At the top of a powder reactor's upright tube, 55 mm outside and 51 mm inside, we need an end piece that makes a KF50 joint (ISO 2861) with the chamber above and lets a 6 mm pressure pipe into the bore. Distances count down from the sealing face: the hinged clamp covers the first 8 mm, and a heating jacket begins at 64 mm. The piece sees vacuum, hot argon or nitrogen and metal-organic vapour, and grains from 30 µm that must fall back without finding a ledge; a 150 N shove at the lid, 242 mm above the face, bends it. The tube's bore is honed after assembly, our shop turns and TIG welds, and 20 are needed a year.

This is a KF50 flange with a neck, turned from 316L hollow bar, which suits the vapour and welds cleanly to the tube. The neck has the tube's own 55 and 51 mm, so the seam is a plain butt and the hone can run straight through. A collar 0.3 mm high and 3 mm wide at its end melts into the weld bead.

The pipe's 6.1 mm hole lies 12.5 mm below the face. The pipe then clears the clamp by about 1.4 mm, and with a total length of 28 mm the hole's edge stays 12 mm from the weld.

The standard's recess is 52.2 mm wide and would leave a 0.6 mm step above the bore. A cone 2 mm high replaces it, so grains slide back down.

Strength is no concern: at the hole, 150 N x 0.254 m = 38 N m on 3.8 cm³ gives 10 MPa.

The model, in FreeCAD:

```python
"""Tap flange. KF50 weld flange with a hole for the pressure tap.

Drawn upside down: the sealing face is z = 0, and z counts down the neck."""

import math
import FreeCAD as App
import Part
from FreeCAD import Vector

SLIP = 0.1
EDGE = 1
RIM, TAPER, RECESS_DEPTH = 3, 15, 2.5
LEAD_IN = 2
BEAD_W, BEAD_H = 3, 0.3


class KF50:
    d = 75
    recess = 52.2
    tube = 55
    bore = 51
    length = 28


TAP_BELOW = 12.5
TAP_D = 6


def half_section(*points):
    """A face through (radius, height) points, to be revolved about z."""
    corners = [Vector(r, 0, z) for r, z in points]
    return Part.Face(Part.makePolygon(corners + corners[:1]))


def kf_back(kf, r):
    """Height of a KF flange's 15 degree back over its face."""
    return RIM + (kf.d / 2 - r) * math.tan(math.radians(TAPER))


def kf_outline(kf, bore, neck):
    """From the bore through recess, face and rim, up the back to the neck."""
    return [
        (bore / 2, RECESS_DEPTH + LEAD_IN),
        (kf.recess / 2, RECESS_DEPTH),
        (kf.recess / 2, 0),
        (kf.d / 2, 0),
        (kf.d / 2, RIM),
        (neck / 2, kf_back(kf, neck / 2)),
    ]


def make_foot_flange():
    """KF50 weld flange. The collar at its end melts into the bead of the orbital weld;
    the cone behind its recess sheds powder."""
    r, end = KF50.tube / 2, KF50.length
    collar = [(r, end - BEAD_W), (r + BEAD_H, end - BEAD_W + EDGE), (r + BEAD_H, end)]
    section = half_section(*kf_outline(KF50, KF50.bore, KF50.tube), *collar, (KF50.bore / 2, end))
    return section.revolve(Vector(0, 0, 0), Vector(0, 0, 1), 360)


flange = make_foot_flange()
tap = Part.makeCylinder((TAP_D + SLIP) / 2, KF50.d / 2, Vector(0, 0, TAP_BELOW), Vector(0, -1, 0))

result = flange.cut(tap)
Part.show(result)
```
